We need the wheel of a compound gear for a small servo. Let z = 0 be the top of a fixed post, 5 mm in diameter, on the wheel's own axis.

The wheel is driven by a nine-tooth pinion: module 0.3, 25 degrees, profile shift 0.5, tips 3.52 mm, centre distance 5.5 mm, full teeth from z = -0.75 to 0.6. Ratio 28 to 9. Tooth force is 28 N at stall, speed up to 2,120 rpm.

It must pass 0.11 N m to a hardened eight-tooth pinion above the post. That pinion's teeth (module 0.3, 25 degrees, shift 0.4, roots 1.89 mm) are cut down to 2.4 mm across from z = 0.05 to 0.45 to receive it.

Other wheels pass below z = -0.75 and above z = 0.65. Yearly need 2,000.

The seat on the pinion is only 0.4 mm long and lies just above the post, while the teeth want more width than that. So the wheel is a shallow bell: 0.9 mm wide at the teeth, with a 0.4 mm web at the top and a 5.5 mm recess below. The recess clears the post by 0.25 mm all round.

A plain press fit 0.4 mm long would be a weak hold for 0.11 N m. The web therefore has a splined socket that follows the pinion's cut-down teeth. It is 0.01 mm tight on their tips and clear of their roots, so the teeth carry the torque.

The 28 teeth have tips of 8.6 mm and are thinned by 0.03 mm for backlash. I make it in 16MnCr5: turned, broached, hobbed, then case-hardened, with both faces ground. The socket is too small to grind afterwards, so it is sized before hardening and gauged after.

CAD program (build123d, mm):

```python
"""Second wheel. Here z = 0 is its lower face, which runs 0.45 mm below the top of the post."""

import math
from collections import namedtuple
from build123d import *

Stage = namedtuple("Stage", "module angle pinion wheel centres shift tips backlash")  # shift: outward on the pinion; its wheel takes what the centres leave
Teeth = namedtuple("Teeth", "module angle count shift tip root thinned")
STAGES = [Stage(0.15, 20, 10, 56, 5, 0.35, (1.9, 8.7), 0.03),
          Stage(0.3, 25, 9, 28, 5.5, 0.5, (3.52, 8.6), 0.03),
          Stage(0.3, 25, 8, 28, 5.5, 0.4, (3.18, 8.96), 0.02),
          Stage(0.3, 25, 9, 30, 6, 0.4, (3.49, 9.68), 0.02)]
ROOT_ROOM = 0.25  # in modules, under the mate's tips
PRESS = 0.01
STUB_H, SOCKET_ROOM = 0.3, 0.05  # a wheel is pressed on its pinion's teeth, which are turned down to stubs there
SECOND_W = 0.9
BELL_D, WEB_T = 5.5, 0.4  # the second wheel is hollowed to sit over the post
UP = (Align.CENTER, Align.CENTER, Align.MIN)


def polar(r, angle):
    return r * math.cos(angle), r * math.sin(angle)


def involute(angle):
    return math.tan(angle) - angle


def stage_teeth(stage):
    """Pinion and wheel, with their tip and root radii; the backlash is taken off the wheel."""
    module, alpha, mean = stage.module, math.radians(stage.angle), (stage.pinion + stage.wheel) / 2
    working = math.acos(module * mean * math.cos(alpha) / stage.centres)
    both = mean * (involute(working) - involute(alpha)) / math.tan(alpha)
    return [Teeth(module, stage.angle, count, shift, tip_d / 2, module * (count / 2 - 1 - ROOT_ROOM + shift), thinned)
            for count, shift, tip_d, thinned in zip((stage.pinion, stage.wheel), (stage.shift, both - stage.shift), stage.tips, (0, stage.backlash))]


PINIONS, WHEELS = zip(*(stage_teeth(stage) for stage in STAGES))


def gear_outline(teeth):
    """Involute teeth with round roots, the first on +x."""
    alpha, pitch_r, tip = math.radians(teeth.angle), teeth.module * teeth.count / 2, teeth.tip
    base, step = pitch_r * math.cos(alpha), 2 * math.pi / teeth.count
    at_pitch = (teeth.module * (math.pi / 2 + 2 * teeth.shift * math.tan(alpha)) - teeth.thinned) / (2 * pitch_r)
    foot = max(base, teeth.root + ROOT_ROOM * teeth.module)
    first, last = math.acos(base / foot), math.acos(base / tip)
    flank = [(base / math.cos(a), at_pitch + involute(alpha) - involute(a)) for a in (first + (last - first) * k / 4 for k in range(5))]
    at_foot, at_tip = flank[0][1], flank[-1][1]
    with BuildSketch(mode=Mode.PRIVATE) as outline:
        with BuildLine():
            for mid in (k * step for k in range(teeth.count)):
                for side, arc in ((-1, flank[:3]), (-1, flank[2:]), (1, flank[:3]), (1, flank[2:])):
                    ThreePointArc(*(polar(r, mid + side * a) for r, a in arc))
                RadiusArc(polar(tip, mid - at_tip), polar(tip, mid + at_tip), -tip)
                ThreePointArc(polar(foot, mid + at_foot), polar(teeth.root, mid + step / 2), polar(foot, mid + step - at_foot))
        make_face()
    return outline.sketch


def stub_r(teeth):
    return round(teeth.root + STUB_H, 1)


def socket_pilot_d(teeth):
    return round(2 * (teeth.root + SOCKET_ROOM), 1)


def socket_outline(teeth):
    """The splined hole of a wheel: tight on the tips of its pinion's stubs, clear of their roots."""
    with BuildSketch(mode=Mode.PRIVATE) as outline:
        add(gear_outline(teeth))
        Circle(stub_r(teeth) - PRESS / 2, mode=Mode.INTERSECT)
        Circle(socket_pilot_d(teeth) / 2)
    return outline.sketch


with BuildPart() as wheel:
    extrude(gear_outline(WHEELS[1]), SECOND_W)
    Cylinder(BELL_D / 2, SECOND_W - WEB_T, align=UP, mode=Mode.SUBTRACT)
    extrude(socket_outline(PINIONS[2]), SECOND_W, mode=Mode.SUBTRACT)

result = wheel.part
```
